The beam of a desktop robot's bridge guides and drives a carriage sideways. Datum: mid-length, mid-height, in the plane of the rail seats.
- It fits between two uprights 430 mm apart, which reach from 23 mm ahead of the seats to 92 mm behind.
- Two size 12 rails, 410 mm long, 25 mm above and below centre, M3 at 25 mm pitch.
- Belt 15 mm wide, its middle 7.5 mm behind the seats, on pulleys 22.5 mm across. NEMA 23 motor, 57 mm square and 56 mm long, behind, 185 mm to the left. Idler 190 mm to the right, adjustable.
- A drag chain is fixed on top, 176 mm to the right and 37 mm behind the seats; its cables come up through the beam.
- The carriage, 88 mm high, needs a roof against falling dirt.
- A 2 mm aluminium sheet covers the back, on six M3 screws: 38 mm above and below centre, at mid-length and 170 mm to each side.
- The home sensor sits at the left end. Its lead goes back through the beam 209 mm to the left and 39 mm below centre.
- Load: 9.8 kg of carriage and head, and 100 N upward 161 mm ahead of the seats.
- 300 a year.

One extruded 6063 section, 96 mm high, holds the whole axis. Rails and belt trough lie in front of its web, motor and cables in a room behind it, and a 3 mm lip along the top roofs the carriage. Rail seats, motor seat, ends and openings are milled.

The back is open by 64 mm, so that the 57 mm motor can go in. Against the upward push the section has plenty in hand: the two 5 x 60 mm walls alone give 1.24 million mm⁴, and 100 N over 430 mm bends them by under 0.002 mm. Twist is the weak side. The push makes 16 N m, and an open back resists that poorly, so the lift at the tool has to be measured.

Each end has two 6 mm dowels and three M6 threads. Two threads are in the thick flanks beside the trough. The third is at the lower rear, in a solid 17 x 20 mm foot, far from the others so that it helps against the twist.

The model, in FreeCAD:

```python
"""Beam. Rails and belt lie in front of its web, motor and cables behind; a lip roofs the carriage.

From the datum, x is up, y to the left and z forward. X_AXIS is the beam's place in the robot, where the uprights' front, the chain and the cables' hole are given.
"""

import FreeCAD as App
import Part
from FreeCAD import Vector
from math import radians, tan

PITCH = {3: 0.5, 4: 0.7, 5: 0.8, 6: 1, 8: 1.25}
TAP_DRILL = {3: 2.5, 4: 3.3, 5: 4.2, 6: 5, 8: 6.8}
LEAD_IN, PRESS = 0.4, 0.02  # a pressed seat is so much under size
UPRIGHT_PIN = (6, 16, 6.5)
RAIL_W = 12
RAIL_PITCH = 25
GAUGE = 25  # from the middle of an axis to each rail
SEATS, SHOULDER = GAUGE + RAIL_W / 2, 2  # the rails lie against these shoulders
MOTOR_HOLE = 47.14 / 2
MOTOR_PILOT = 38.1
AXIS_END = 215
RAIL_HOLES = 17
TROUGH, TROUGH_FLOOR, BED_BACK = 18, -18, -24
PULLEY_TEETH = 20
BELT_PITCH = 3
MM_A_TURN = PULLEY_TEETH * BELT_PITCH
MOTOR_AT, X_BELT = 185, 810
X_IDLER_AT = MOTOR_AT - (X_BELT - MM_A_TURN) / 2  # pulley and idler have the same teeth
SENSOR_WAY = (-39, AXIS_END - 6)
COVER_T = 3
UPRIGHT_Y = 370
BRIDGE_TOP = 458
SEAM_W = 1.2
X_SEAT = 393
X_MID = 410
BEAM_HALF, BEAM_WALL, BEAM_BACK, BEAM_SEAM = BRIDGE_TOP - X_MID, 5, -90, -30
BEAM_PORTS = [(30, -14.5), (-30, -14.5), (-38, -77)]
BEAM_DOWELS = [(x, -7) for x in (-23.5, 23.5)]
BEAM_COVER_SCREWS = [(x, y) for x in (-38, 38) for y in (-170, 0, 170)]
X_IDLER_SLOT = 22.5
BEAM_GROMMET = (198, 459)
GROMMET_D = 28
CHAIN_Y = 430
CHAIN_START = 157
CHAIN_END_SCREWS = (19, 8)
X_AXIS = App.Placement(Vector(0, X_SEAT, X_MID), App.Rotation(Vector(0, 0, 1), Vector(-1, 0, 0), Vector(0, -1, 0), "ZXY"))


def corners(a, b, at=(0, 0)):
    return [(at[0] + i * a, at[1] + j * b) for i in (-1, 1) for j in (-1, 1)]


def row(count, pitch):
    return [(k - (count - 1) / 2) * pitch for k in range(count)]


def on_y(y, points, way=1):
    turn = App.Rotation(Vector(1, 0, 0), -90 * way)
    return [App.Placement(Vector(x, y, z), turn) for x, z in points]


def on_z(z, points, way=1):
    turn = App.Rotation(Vector(1, 0, 0), 0 if way > 0 else 180)
    return [App.Placement(Vector(x, y, z), turn) for x, y in points]


def span(size, mid=0):
    return mid - size / 2, mid + size / 2


def rect(x, z, r=0):
    """A bar as long as the beam, between two x and two z."""
    length = 2 * AXIS_END
    bar = Part.makeBox(x[1] - x[0], length, z[1] - z[0], Vector(x[0], -AXIS_END, z[0]))
    if r:
        bar = bar.makeFillet(r, [e for e in bar.Edges if abs(e.Length - length) < 1e-6])
    return bar


def revolved(*profile):
    """A solid about z through (diameter, z) points."""
    points = [Vector(d / 2, 0, z) for d, z in profile]
    face = Part.Face(Part.makePolygon(points + points[:1]))
    return face.revolve(Vector(0, 0, 0), Vector(0, 0, 1), 360)


def placed(shape, frames):
    return [shape.transformed(frame.toMatrix()) for frame in frames]


def hole(frames, *profile):
    """Cutters for a hole by (diameter, depth) points."""
    points = [(0, profile[0][1]), *profile]
    if profile[-1][0]:
        points.append((0, profile[-1][1]))
    return placed(revolved(*[(d, -depth) for d, depth in points]), frames)


def drilled(frames, d, depth):
    return hole(frames, (d, 0), (d, depth))


def point(d, depth):
    """The end of a blind hole, as a 118 degree drill leaves it."""
    return (d, depth), (0, depth + d / 2 / tan(radians(59)))


def tapped(frames, size, engaged):
    """A blind thread for a screw that goes so far in."""
    thread = engaged + 2 * PITCH[size]
    return hole(frames, (size, 0), (size, thread), (TAP_DRILL[size], thread), *point(TAP_DRILL[size], thread + 2 * PITCH[size]))


def tapped_through(frames, size, depth):
    return drilled(frames, size, depth)


def fitted(frames, d, depth):
    """A blind H7 bore with its lead-in, drilled on past the reamer."""
    pilot = round(d) - 0.2
    return hole(frames, (d + 2 * LEAD_IN, 0), (d, LEAD_IN), (d, depth), (pilot, depth), *point(pilot, depth + 0.5))


def dowel_seat(frames, pin):
    """The blind hole that a dowel is pressed into."""
    d, length, proud = pin
    return fitted(frames, d - PRESS, length - proud + 0.5)


def slotted(frames, length, width, depth):
    """Slots that lie along each frame's y."""
    r, end = width / 2, (length - width) / 2
    outline = Part.Wire([
        Part.LineSegment(Vector(r, -end, 0), Vector(r, end, 0)).toShape(),
        Part.Arc(Vector(r, end, 0), Vector(0, end + r, 0), Vector(-r, end, 0)).toShape(),
        Part.LineSegment(Vector(-r, end, 0), Vector(-r, -end, 0)).toShape(),
        Part.Arc(Vector(-r, -end, 0), Vector(0, -end - r, 0), Vector(r, -end, 0)).toShape(),
    ])
    return placed(Part.Face(outline).extrude(Vector(0, 0, -depth)), frames)


RAIL_SCREWS = [(x, y) for x in (-GAUGE, GAUGE) for y in row(RAIL_HOLES, RAIL_PITCH)]
MOTOR_SCREWS = corners(MOTOR_HOLE, MOTOR_HOLE, (0, MOTOR_AT))
CHAIN_FIXED_SCREWS = [(CHAIN_START + CHAIN_END_SCREWS[0], CHAIN_Y + side * CHAIN_END_SCREWS[1]) for side in (-1, 1)]


def belt_axis_holes(idler_at):
    cutters = tapped(on_z(0, RAIL_SCREWS), 3, 4.5)
    cutters += hole(on_z(BED_BACK, [(0, MOTOR_AT)], -1), (MOTOR_PILOT + 0.1 + 2 * LEAD_IN, 0), (MOTOR_PILOT + 0.1, LEAD_IN), (MOTOR_PILOT + 0.1, 2), (25, 2), (25, TROUGH_FLOOR - BED_BACK))
    cutters += tapped(on_z(BED_BACK, MOTOR_SCREWS, -1), 4, 7)
    cutters += slotted(on_z(TROUGH_FLOOR, [(0, idler_at)]), 17, 11, TROUGH_FLOOR - BED_BACK)
    cutters += drilled(on_z(SHOULDER, [SENSOR_WAY]), 5.5, SHOULDER - BED_BACK)  # for the sensor's lead
    return cutters


def off_world(frames, datum):
    return [datum.inverse() * frame for frame in frames]


inner, front = BEAM_HALF - BEAM_WALL, X_SEAT - UPRIGHT_Y
lip = rect((BEAM_HALF - COVER_T, BEAM_HALF), (0, front))
lip = lip.makeFillet(2.5, [e for e in lip.Edges if (e.CenterOfMass - Vector(BEAM_HALF, 0, front)).Length < 1e-6])
beam = rect(span(2 * BEAM_HALF), (BEAM_BACK, SHOULDER)).fuse(lip)
for space in (
    rect(span(2 * SEATS), (0, SHOULDER)),
    rect(span(2 * TROUGH), (TROUGH_FLOOR, 4), 2),
    rect((35, inner), (TROUGH_FLOOR - 1, -4), 2),
    rect((-inner, -35), (TROUGH_FLOOR - 1, -4), 2),
    rect(span(2 * inner), (BEAM_BACK + 6, BED_BACK), 2),
    rect((-31, 33), (BEAM_BACK, BEAM_BACK + 7)),
):
    beam = beam.cut(space)
beam = beam.fuse(rect((-BEAM_HALF, -31), (BEAM_BACK, BEAM_BACK + 20)))
beam = beam.cut(rect(span(SEAM_W, BEAM_HALF), span(SEAM_W, BEAM_SEAM))).removeSplitter()

cutters = belt_axis_holes(X_IDLER_AT)
cutters += tapped(on_z(BED_BACK, [(x, X_IDLER_AT) for x in (-X_IDLER_SLOT, X_IDLER_SLOT)], -1), 5, 12)
for way in (-1, 1):
    cutters += tapped(on_y(way * AXIS_END, BEAM_PORTS, way), 6, 10)
    cutters += dowel_seat(on_y(way * AXIS_END, BEAM_DOWELS, way), UPRIGHT_PIN)
cutters += tapped_through(on_z(BEAM_BACK, [p for p in BEAM_COVER_SCREWS if p[0] > 0], -1), 3, 6)
cutters += tapped(on_z(BEAM_BACK, [p for p in BEAM_COVER_SCREWS if p[0] < 0], -1), 3, 6)
cutters += tapped_through(off_world(on_z(BRIDGE_TOP, CHAIN_FIXED_SCREWS), X_AXIS), 4, BEAM_WALL)
cutters += drilled(off_world(on_z(BRIDGE_TOP, [BEAM_GROMMET]), X_AXIS), GROMMET_D, BEAM_WALL)

result = beam.cut(cutters).removeSplitter()
Part.show(result)
```
